- A lifting robot's 8 mm steel base carries four lifting screws, each pressing down with up to 3.4 kN. This part stiffens the base across its width, beneath the gears.
- Datum: base top and the centre of the lift. There is one at 91 mm ahead of the centre and one at 91 mm behind.
- Ends: side walls with inner faces at ±208 mm, welded to the base.
- Crossing it: two lengthwise ribs at ±91 mm, 8 mm thick and 25 mm high. They are lowered in afterwards and are notched from below to a height of 12.7 mm.
- Above: gears turn 31 mm over the base.
- Beside: a round pedestal of 79 mm radius at the centre, and screw housings that begin 106 mm from the centre, fore and aft.
- 600 a year.

There are 27 mm between the pedestal and the screw housings, and 31 mm under the gears. An upright strip 8 mm thick and 25 mm high fits, with 6 mm left below the gears and 8 mm beside the pedestal.

The lengthwise ribs come in from above with their notches underneath, so this rib's two slots open upward. They are 8.3 mm wide for an 8 mm rib, and leave 12.3 mm of height under a 12.7 mm notch, so both ribs sit down on the base. The slots halve the section at ±91 mm. I accept that because the rib is welded to the base, which carries on through the crossing.

S235 welds easily, and laser cutting makes slots and outline in one pass. The lower corners are cut off by 6 mm to clear the weld between side wall and base.

The model, in CadQuery:

```python
"""Cross rib, drawn lying flat: x runs across the base from the lift's centre, y up from the base top, z through the thickness from one face."""

import cadquery as cq

RIB_AT, RIB_T, RIB_H, SNIPE = 91, 8, 25, 6
BOX_Y = 208


def strip_shape(start, end, height):
    """Side view of a rib or wall; its lower corners clear the welds of the walls that it meets."""
    return (
        cq.Workplane("XY")
        .polyline([(start + SNIPE, 0), (end - SNIPE, 0), (end, SNIPE), (end, height), (start, height), (start, SNIPE)])
        .close()
    )


start = -BOX_Y
end = BOX_Y
slot_y = RIB_H

slots = (
    cq.Workplane("XY")
    .pushPoints([(-RIB_AT, slot_y), (RIB_AT, slot_y)])  # the ribs cross in these slots
    .rect(RIB_T + 0.3, RIB_H + 0.4)
    .extrude(RIB_T)
)

result = strip_shape(start, end, RIB_H).extrude(RIB_T).cut(slots)
```
